This shaft turns a crawler's camera fork without end and lets wires and gas through. Distances run backward from the fork's rear face.

- Fork: a recess 56 mm across and 4 mm deep, with a 30 mm hole for wires and gas in its floor, an O-ring round that hole and four M3 threads on a 47 mm circle.
- Lip seal for a 28 mm shaft at 1.5 to 5.5 mm, wetted by gritty water.
- Bearings 25 x 37 x 7 at 6 to 13 and 16 to 23 mm, with a spacer between.
- Gear hub, bore 25, at 24.3 to 33.5 mm. It drives through a tolerance ring for a 23.5 mm groove, 6 mm wide, that slips at 1.4 N m.
- A fixed slip ring, 12.5 mm across, enters from behind up to 19 mm. Its rotor is held by a 9.2 mm soft sleeve at 11.5 to 16.5 mm.
- A sensor at 36.9 mm, on a 9.5 mm radius, needs a 3 x 2 magnet.
- Gas must pass beside the slip ring.
- Fork and camera: 13 N, 60 mm ahead of the front bearing.
- 200 a year.

Everything threads on from behind, so diameters step down from the fork: a 55.95 mm flange, a 28 mm seal track, 25 mm bearing seats, then 24.96 mm for the gear. Two snap rings in 24.3 mm grooves hold the bearings and the gear.

The track meets gritty water. The shaft is therefore 316 stainless, turned and ground, with the track ground to 27.88 mm and hard-chromed.

A 13 mm bore clears the slip ring by 0.25 mm a side. It narrows to 9 mm, where the soft sleeve grips and turns the rotor. That blocks the middle for gas, so two 2.5 mm vents run the full length on an 18 mm circle. They leave 1.5 mm of metal under the clutch groove.

The flange is 4 mm thick, fills the recess and closes on the O-ring. Its four screws are countersunk from behind. The magnet sits in the rear end, 0.9 mm from the sensor.

CAD program (CadQuery, mm):

```python
"""Pan shaft. Hollow, for the slip ring, with two vents beside it: fork and camera share the gas, desiccant and leak sensor behind the shaft. Two snap rings hold the gear and the bearings on it. z runs forward, and the fork's rear face is at z = 121"""

import cadquery as cq

TRACK_UNDER = 0.12
PAN_CLUTCH = (23.5, 25, 6)
PAN_BEARINGS = (98, 108)
PAN_BEARING = (25, 37, 7)
PAN_SEAL = (28, 35, 4)
PAN_SHAFT_END = 85
PAN_GEAR = (87.5, 92, 96.7)
PAN_SHAFT_BORE = 9
SLIP_RING_END, VENT_D, VENT_PCD = 102, 2.5, 18
SHAFT_RING = (24.3, 1.2, 1.5)
INDEX_MAGNET = (3, 2)
FORK_BACK = 121
CLEARANCE = {2: 2.2, 2.5: 2.7, 3: 3.4, 4: 4.5, 5: 5.5, 6: 6.6}
PAN_INDEX = (-9.5, 0, PAN_SHAFT_END)


def turned(points, origin=(0, 0, 0)):
    """A round piece, from the (diameter, z) corners of half its section."""
    return (
        cq.Workplane("XZ", origin=origin)
        .polyline([(d / 2, z) for d, z in points])
        .close()
        .revolve(360, (0, 0), (0, 1))
    )


def grooved(d, floor, z0, z1):
    """The corners of a groove in a half section."""
    return (d, z0), (floor, z0), (floor, z1), (d, z1)


def clutch_seat(clutch, middle):
    """The groove of a tolerance ring; the lands on both sides centre the wheel."""
    floor, bore, width = clutch
    return grooved(bore - 0.04, floor, middle - width / 2, middle + width / 2)


(back, _, front), shoulder = PAN_GEAR, PAN_BEARINGS[1] + PAN_BEARING[2]
d, journal, track, floor = PAN_CLUTCH[1] - 0.04, PAN_BEARING[0] + 0.008, PAN_SEAL[0] - TRACK_UNDER, SLIP_RING_END + 1.5

shaft = turned([
    (13, PAN_SHAFT_END),
    (d, PAN_SHAFT_END),
    *grooved(d, SHAFT_RING[0], back - SHAFT_RING[1] - 0.1, back),
    *clutch_seat(PAN_CLUTCH, (back + front) / 2),
    (d, front),
    (SHAFT_RING[0], front),
    (SHAFT_RING[0], PAN_BEARINGS[0]),
    (journal, PAN_BEARINGS[0]),
    (journal, shoulder),
    (track - 2 * 0.5, shoulder),
    (track, shoulder + 0.5),
    (track, FORK_BACK),
    (55.95, FORK_BACK),
    (55.95, FORK_BACK + 4),
    (PAN_SHAFT_BORE, FORK_BACK + 4),
    (PAN_SHAFT_BORE, floor + 0.5),
    (PAN_SHAFT_BORE + 2 * 0.5, floor),
    (13, floor),
])
shaft = shaft.faces("<Z").edges().chamfer(0.3)
shaft = shaft.faces(">Z").edges().chamfer(0.5)

# Vents
shaft = (
    shaft.faces("<Z").workplane(origin=(0, 0, 0))
    .polarArray(VENT_PCD / 2, 90, 360, 2)
    .hole(VENT_D)
)

# Pocket of the index magnet, with the drill's point
magnet_d, magnet_depth = INDEX_MAGNET[0] + 0.1, INDEX_MAGNET[1]
shaft = shaft.cut(turned(
    [(0, 0), (magnet_d, 0), (magnet_d, magnet_depth), (0, magnet_depth + 0.3 * magnet_d)],
    origin=PAN_INDEX,
))

# Fork screws, for an ISO 10642 head
shaft = (
    shaft.faces("<Z").workplane(offset=PAN_SHAFT_END - FORK_BACK, origin=(0, 0, 0))
    .polarArray(47 / 2, 45, 360, 4)
    .cskHole(CLEARANCE[3], 2.24 * 3, 90)
)

result = shaft
```
